Until it is installed, the plug end of a fibre-optic attenuator needs its polished ferrule kept clean by a cover that fingers can pull off. Take the floor of the plug's nose bore as datum, distances forward.

- Ferrule: 1.249 mm across, with a 0.2 mm end chamfer, so the polished face is 0.85 mm across. It floats: the tip stands anywhere from 4.35 to 5.20. A collar, 1.7 mm across at its front face, sits 4.95 mm behind the tip and moves with it.
- Nose bore: 3.05 mm across at the floor, 3.11 at the mouth, 3.4 deep. The floor has a 2.22 mm hole in its middle.
- Nothing may touch the polished face, even when the cover is pushed hard.
- It stays on in transport by itself and comes off without tools, leaving no residue.
- Dry storage, −40 to +75 °C.
- One per attenuator, 300,000 a year.

The cover is pushed on blind, so a stop has to protect the face. Its mouth, 2.96 mm across, pushes the collar back and lands on the bore's floor. The hole is 5.25 mm deep, 0.3 mm more than the ferrule's length ahead of the collar. Beyond it a narrower recess, 1.0 mm across, clears the 0.85 mm polished face, so only the chamfer could ever meet the step.

It is moulded in LDPE, soft enough to grip ceramic without marking it. The hole is 1.30 mm across and would slip off, so three ribs reach in to a 1.05 mm circle. They start beyond a tapered lead and hold about 2.1 mm of ferrule at its rearmost position.

The outside tapers by 1° a side to fit the nose bore. It ends in a flange 4.5 mm across for the fingers, 8 mm from the mouth.

The model, in CadQuery:

```python
"""Ferrule cap. Its closed end is at z = 0; its mouth, which lands on the nose bore's floor, is at z = -8, so forward is +z."""

from math import radians, tan
import cadquery as cq

DRAFT = 0.5
CORNER = 0.3
FERRULE_D = 1.249
CAP_L, CAP_D, CAP_FLANGE_D, CAP_FLANGE_L, CAP_FLARE, CAP_TAPER = 8, 3.2, 4.5, 0.9, 0.3, 1
CAP_PLAY, CAP_GRIP, CAP_END = 0.05, 0.2, 1  # on the diameter: the bore is this much loose, its ribs this much tight
CRUSH_COUNT, CRUSH_R, CRUSH_LEAD = 3, 0.3, 0.8
CAP_DEPTH, CAP_STEP_D, CAP_CRUSH_L = 5.25, 1, 3.2  # the cap's mouth lands first, so its step stays off the polished face
length = CAP_L
stem_d = CAP_D
taper = CAP_TAPER
flange_d = CAP_FLANGE_D
flange_l = CAP_FLANGE_L
flare = CAP_FLARE
pin_d = FERRULE_D
depth = CAP_DEPTH
step_d = CAP_STEP_D
crush_l = CAP_CRUSH_L

stem_l = length - flange_l - flare
mouth_r = stem_d / 2 - stem_l * tan(radians(taper))
bore_r, crest_r = (pin_d + CAP_PLAY) / 2, (pin_d - CAP_GRIP) / 2
step_r, step_z = step_d / 2, depth - length

cap = (
    cq.Workplane("XZ")
    .polyline([
        (0, 0), (0, -CAP_END), (step_r + (step_z + CAP_END) * tan(radians(DRAFT)), -CAP_END), (step_r, step_z), (bore_r, step_z),
        (bore_r, -length), (mouth_r, -length), (stem_d / 2, stem_l - length), (flange_d / 2, -flange_l), (flange_d / 2, 0),
    ])
    .close()
    .revolve(360, (0, 0, 0), (0, 1, 0))
    .edges(cq.selectors.RadiusNthSelector(-1))
    .fillet(CORNER)
)

# a crush rib with its conical lead-in
rib_z = step_z - crush_l
rib = (
    cq.Workplane("XZ")
    .polyline([(0, step_z), (0, rib_z - CRUSH_LEAD), (CRUSH_R / 5, rib_z - CRUSH_LEAD), (CRUSH_R, rib_z), (CRUSH_R, step_z)])
    .close()
    .revolve(360, (0, 0, 0), (0, 1, 0))
)
ribs = (
    cq.Workplane("XY")
    .polarArray(crest_r + CRUSH_R, 90, 360, CRUSH_COUNT)
    .eachpoint(lambda loc: rib.val().moved(loc), useLocalCoordinates=True)
)

result = cap.union(ribs)
```
